A small exciter at the end of an alternator feeds the main rotor. Its fixed ring has eight inward poles, and each needs a coil.

Requirements, with distances from the shaft's axis:
- Pole body 32 mm wide and 50 mm long, between a shoe at 107 mm and the ring's bore of 138 mm radius.
- The shoe is 56 mm wide, so the pole's mouth is wider than its body.
- Poles stand 45° apart, and cooling air must pass between the coils.
- 900 ampere-turns from a regulator that gives 3 A; the eight coils lie in series.
- 320 a year.

900 ampere-turns at 3 A means 300 turns. Copper wire of 0.9 mm carries that at 4.7 A/mm². The shoe is wider than the body, so the coil is wound on its pole.

Its section is 14 mm thick and 25 mm high. The copper itself takes 191 of those 350 mm², which leaves room for round wire and varnish. The coil starts on the shoe at 107 mm and ends at 132 mm. The ring curves inward toward the coil's edges, where nearly 3 mm remain.

Along the pole's flanks the window fits closely, at 32 mm. At the ends it stands 3 mm off the core, so the wire isn't bent over the laminations' sharp edge. The outer corners have 17 mm radius, which keeps the 14 mm thickness right round the inner corners of 3 mm.

Neighbouring coils stay about 26 mm apart at their closest, which is the air's way through.

The part in CadQuery (millimetres):

```python
"""Exciter field coil."""

import cadquery as cq

EXCITER_L = 50

opening = (
    cq.Workplane("XY", origin=(0, 0, 107))
    .box(2 * (EXCITER_L / 2 + 3), 2 * 16, 132 - 107, centered=(True, True, False))
    .edges("|Z")
    .fillet(3)
)

result = (
    cq.Workplane("XY", origin=(0, 0, 107))
    .box(2 * (EXCITER_L / 2 + 17), 2 * 30, 132 - 107, centered=(True, True, False))
    .edges("|Z")
    .fillet(17)
    .cut(opening)
)
```
